We need an insulating part that holds the three pins of a C14 mains plug in place while the soft PVC body is moulded around it, and afterwards in use.

The datum is the centre of its front face, which lies flush in the floor of the plug's recess; earth is up. The pins sit at x ±7, z −2 and at x 0, z +2. Each has a blade 2 mm wide and 4 mm high, then a round collar of 5.00 mm, 1.3 mm thick, whose front lies 1.2 mm behind the datum. Their crimps, 2.3 mm across, end 6 mm behind it and may have stray strands. The pins enter from the back.

Cores of 2.1 mm run from there to a central 6.5 mm cord that starts at 15.5 mm. The recess floor measures 24.1 × 16.2 mm, with its top corners bevelled. The grip behind is 25.5 × 17 mm and ends at 20 mm.

Each pin pushes or pulls with up to 17 N, at up to 70 °C. Poles stay 3 mm apart. Make 1,000,000 a year.

The pins must stay square at 70 °C and under hot melt, which soft PVC cannot ensure, so this is a stiff injection moulding in PBT-GF30 V0.

The plate is 2.5 mm thick: 1.2 mm in front of the collars and 1.3 mm for their seats. The seats are 4.96 mm wide, a 0.04 mm press fit, with a 0.3 mm chamfer to start the collar. Slots of 2.05 × 4.05 mm keep the blades from turning.

The front face is 20 × 12 mm. The rim behind it is 22.5 × 14.5 mm and half as thick, so the body can close over it and lock the plate in.

Two walls, 1.2 mm thick, stand midway between the pins and reach 6 mm back, past the ends of the crimps, to stop stray strands. Four shelves, 5.8 mm apart in height, lead the outer collars in, anchor the part and fill space where PVC would lie thick.

The mould parts at the plate's rear face. Walls and shelves taper by 1° to leave the core.

The part in FreeCAD (millimetres):

```python
"""Pin carrier. The plug's open face is at y = 0, so the carrier's front face, the datum, lies at y = 17; the cord is toward +y and earth is up, +z."""

import math

import FreeCAD as App
import Part
from FreeCAD import Vector

DRAFT = 1
PIN_T, PIN_W, PIN_PITCH, EARTH_OFFSET = 2, 4, 14, 4
POLES = [(-PIN_PITCH / 2, -EARTH_OFFSET / 2), (0, EARTH_OFFSET / 2), (PIN_PITCH / 2, -EARTH_OFFSET / 2)]
RECESS_L = 17
COLLAR_D, COLLAR_T, COLLAR_FIT, BLADE_PLAY, EDGE = 5, 1.3, 0.04, 0.05, 0.3  # the collar is pressed into the carrier
CARRIER_PAD, CARRIER_RIM, CARRIER_T = (20, 12, 2, 3.5), (22.5, 14.5, 2.5, 4), 2.5
DIVIDER_T, DIVIDER_H, DIVIDER_L = 1.2, 12, 6
SHELF_PITCH, SHELF_W, SHELF_T, SHELF_L = (13, 7.4), 6, 1.6, 14.5
CARRIER_END = RECESS_L + CARRIER_T


def rounded(points, radii, y, inset=0):
    """A convex outline across y; an inset keeps the centres of its round corners."""
    corners = [Vector(x, y, z) for x, z in points]
    arcs = []
    for i, (corner, radius) in enumerate(zip(corners, radii)):
        u = (corners[i - 1] - corner).normalize()
        v = (corners[(i + 1) % len(corners)] - corner).normalize()
        inward = (u + v).normalize()
        half = u.getAngle(v) / 2
        centre = corner + inward * (radius / math.sin(half))
        r = radius - inset
        tip = centre - inward * (r / math.sin(half))
        reach = r / math.tan(half)
        arcs.append(Part.Arc(tip + u * reach, centre - inward * r, tip + v * reach))

    edges = []
    for i, arc in enumerate(arcs):
        following = arcs[(i + 1) % len(arcs)]
        edges.append(arc.toShape())
        edges.append(Part.LineSegment(arc.EndPoint, following.StartPoint).toShape())
    return Part.Wire(edges)


def drafted(points, radii, length):
    """A solid from the carrier's end along y that narrows by the draft."""
    inset = abs(length) * math.tan(math.radians(DRAFT))
    base = rounded(points, radii, CARRIER_END)
    tip = rounded(points, radii, CARRIER_END + length, inset)
    return Part.makeLoft([base, tip], True, True)


def both_sides(half):
    return [*half, *[(-x, y) for x, y in reversed(half)]]


def keyed(w, h, r, bevel):
    """The IEC 60320 outline: round corners below, bevels on the earth's side."""
    points = both_sides([(w / 2, -h / 2), (w / 2, h / 2 - bevel), (w / 2 - bevel, h / 2)])
    return points, [r, r / 2, r / 2, r / 2, r / 2, r]


def plate(x, z, w, h):
    """A rectangular outline about (x, z) with round corners."""
    points = [
        (x + w / 2, z - h / 2),
        (x + w / 2, z + h / 2),
        (x - w / 2, z + h / 2),
        (x - w / 2, z - h / 2),
    ]
    return points, [0.5] * 4


def carrier_form():
    """Its pad is the floor of the recess; its rim lies behind a lip of PVC."""
    rim = drafted(*keyed(*CARRIER_RIM), -CARRIER_T / 2)
    pad = drafted(*keyed(*CARRIER_PAD), -CARRIER_T)

    # they keep stray strands from the next crimp
    dividers = [
        drafted(*plate(side * PIN_PITCH / 4, 0, DIVIDER_T, DIVIDER_H), DIVIDER_L)
        for side in (-1, 1)
    ]

    # shelves that lead the collars in, anchor it and keep the PVC from lying thick
    shelves = [
        drafted(
            *plate(
                side * SHELF_PITCH[0] / 2,
                -EARTH_OFFSET / 2 + level * SHELF_PITCH[1] / 2,
                SHELF_W,
                SHELF_T,
            ),
            SHELF_L,
        )
        for side in (-1, 1)
        for level in (-1, 1)
    ]
    return rim.multiFuse([pad, *dividers, *shelves]).removeSplitter()


def pin_seats():
    """For each pin a slot that holds its blade square, and a chamfered seat that grips its collar."""
    seat_r = (COLLAR_D - COLLAR_FIT) / 2
    slot_t, slot_w = PIN_T + BLADE_PLAY, PIN_W + BLADE_PLAY
    to_face = Vector(0, -1, 0)
    seats = []
    for x, z in POLES:
        end = Vector(x, CARRIER_END, z)
        slot = Part.makeBox(slot_t, CARRIER_T, slot_w, Vector(x - slot_t / 2, RECESS_L, z - slot_w / 2))
        seat = Part.makeCylinder(seat_r, COLLAR_T, end, to_face)
        chamfer = Part.makeCone(seat_r + EDGE, seat_r, EDGE, end, to_face)
        seats.append(slot.multiFuse([seat, chamfer]))
    return Part.makeCompound(seats)


result = carrier_form().cut(pin_seats()).removeSplitter()
Part.show(result)
```
